A 6 kg battery slides into a delivery robot from the rear, and something has to stop it at the front. Take the middle of the battery's front face, at the level of the steel floor plate, as datum. The battery is 170 wide and 120 high, and its underside lies 2 above the plate. A foam pad, 130 x 30 and 4 thick, goes between; it should be squeezed to 3, with its middle 27 up.

Before the battery the plate is only a tongue, 144 wide, that ends 31 ahead. It has four M5 threads 19 ahead of the battery, at 32 and 58 to each side. A lidar stand, 92 wide, shares the inner two and rests its foot on your part. If the robot hits a wall, the battery pushes with 300 N. We build 2,000 robots a year.

A battery that pushes at 27 mm height wants an upright face and a foot, so this is an angle, laser-cut from 2 mm galvanised steel and bent once. That needs no tool and no further coating.

The face stands 3 mm before the battery, which squeezes the pad by a quarter. It is 45 high, enough to back the whole pad, and 140 wide, so it stays on the 144 mm tongue. The foot points away from the battery and is 26 long, which keeps it 2 mm inside the tongue's end.

Four 5.5 mm holes in one row take the M5 screws, and the flat foot is also the lidar stand's seat. At 300 N the row of holes is the weakest section: 300 x 26 N mm on 118 x 2 mm gives about 100 MPa, below the 140 MPa at which this steel may begin to yield. The upper corners are rounded to 5 mm.

CAD program (FreeCAD, mm):

```python
"""Battery stop. The origin lies 3 ahead of the battery's front face, in the middle of the upright's rear side and level with the floor plate; Y points away from the battery, Z up."""

import math

import FreeCAD as App
import Part
from FreeCAD import Vector

SHEET_T = 2
CLEAR = {3: 3.4, 4: 4.5, 5: 5.5, 6: 6.6}
BATTERY = (170, 250, 120)
BATTERY_Y = 13
PAD_T = 4
END_W, END_H, END_FOOT, END_SCREWS = 140, 45, 26, [(-58, 16), (58, 16)]  # the stop before the battery
END_Y = BATTERY[1] / 2 + 0.75 * PAD_T
STAND_SCREWS = [(-32, -131), (32, -131)]


def bent(height, foot, thick, width):
    """An upright strip with a foot along Y, bent with an inside radius of one thickness."""
    x = -width / 2
    c = 2 * thick  # the bend's centre, in Y and Z
    outer = c - 2 * thick * math.sqrt(0.5)
    inner = c - thick * math.sqrt(0.5)
    top_rear, top_front = Vector(x, 0, height), Vector(x, thick, height)
    end_low, end_high = Vector(x, foot, 0), Vector(x, foot, thick)
    outer_up, outer_foot = Vector(x, 0, c), Vector(x, c, 0)
    inner_up, inner_foot = Vector(x, thick, c), Vector(x, c, thick)
    profile = Part.Wire([
        Part.LineSegment(top_rear, outer_up).toShape(),
        Part.Arc(outer_up, Vector(x, outer, outer), outer_foot).toShape(),
        Part.LineSegment(outer_foot, end_low).toShape(),
        Part.LineSegment(end_low, end_high).toShape(),
        Part.LineSegment(end_high, inner_foot).toShape(),
        Part.Arc(inner_foot, Vector(x, inner, inner), inner_up).toShape(),
        Part.LineSegment(inner_up, top_front).toShape(),
        Part.LineSegment(top_front, top_rear).toShape(),
    ])
    return Part.Face(profile).extrude(Vector(width, 0, 0))


stop = bent(END_H, END_FOOT, SHEET_T, END_W)
top_corners = [
    e for e in stop.Edges
    if e.CenterOfMass.z > END_H - 0.01 and abs(e.CenterOfMass.x) > END_W / 2 - 0.01
]
stop = stop.makeFillet(5, top_corners)
for x, y in END_SCREWS + [(x, BATTERY_Y - END_Y - y) for x, y in STAND_SCREWS]:
    stop = stop.cut(Part.makeCylinder(CLEAR[5] / 2, 2 * SHEET_T, Vector(x, y, -SHEET_T)))

result = stop
Part.show(result)
```
